Behind the suction mouth of a floor robot, something has to close the gap to the ground and push dust forward to where the air can lift it. Taking the nozzle's rear face and the ground as datum, the robot's floor plate lies between 5 and 6.2 mm up and has a slot 56.4 mm long that reaches 0.6 mm behind that face; above it, seven nozzle ribs, about 1 mm wide and 8.5 mm apart, press down to 7.45 mm and reach 2.4 mm back. The robot moves forward at 0.16 m/s over tile edges up to 1 mm high and can spare only 0.2 N on a wet floor; 200,000 are needed a year.

With 0.2 N to spare, the lip must fold at a tile edge, so it is a thin blade of soft TPE. Its section is the same along its whole length, which suits an extruded profile cut to 56 mm.

The blade is 0.5 mm thick and passes through the 0.6 mm slot. Below the plate it rakes back by 20°, so that an edge bends it further the way it already leans. I expect about 0.2 N for that, which leaves no margin on a wet floor and is to be tested. Its tip stops 0.3 mm above the ground, so it does not rub on a flat floor.

A head, 2.6 mm wide and 1.5 mm high, lies on the floor plate behind the slot. The ribs leave it only 7.45 - 6.2 = 1.25 mm, so they squeeze it by 0.25 mm and hold it without glue or screws of its own.

The model, in OpenSCAD:

```openscad
// Scraper lip. A thin blade, raked back so that a tile's edge folds it with about 0.2 N.

$fn = 96;

WALL = 1.2;
UNDER_Z = 5;
FLOOR_Z = UNDER_Z + WALL;
LIP_L = 56;
LIP_T = 0.5;
LIP_RAKE = 20;
LIP_Z = 0.3;
LIP_HEAD = 1.5;
LIP_HEAD_W = 2.6;

LIP_TRAIL = (UNDER_Z - LIP_Z) * tan(LIP_RAKE);
LIP_SECTION = [
    [-LIP_TRAIL - LIP_T, LIP_Z],
    [-LIP_TRAIL, LIP_Z],
    [0, UNDER_Z],
    [0, FLOOR_Z + LIP_HEAD],
    [-LIP_HEAD_W, FLOOR_Z + LIP_HEAD],
    [-LIP_HEAD_W, FLOOR_Z],
    [-LIP_T, FLOOR_Z],
    [-LIP_T, UNDER_Z]
];

module lip() {
    rotate([90, 0, 90])
        linear_extrude(height = LIP_L, center = true)
            polygon(LIP_SECTION);
}

lip();
```
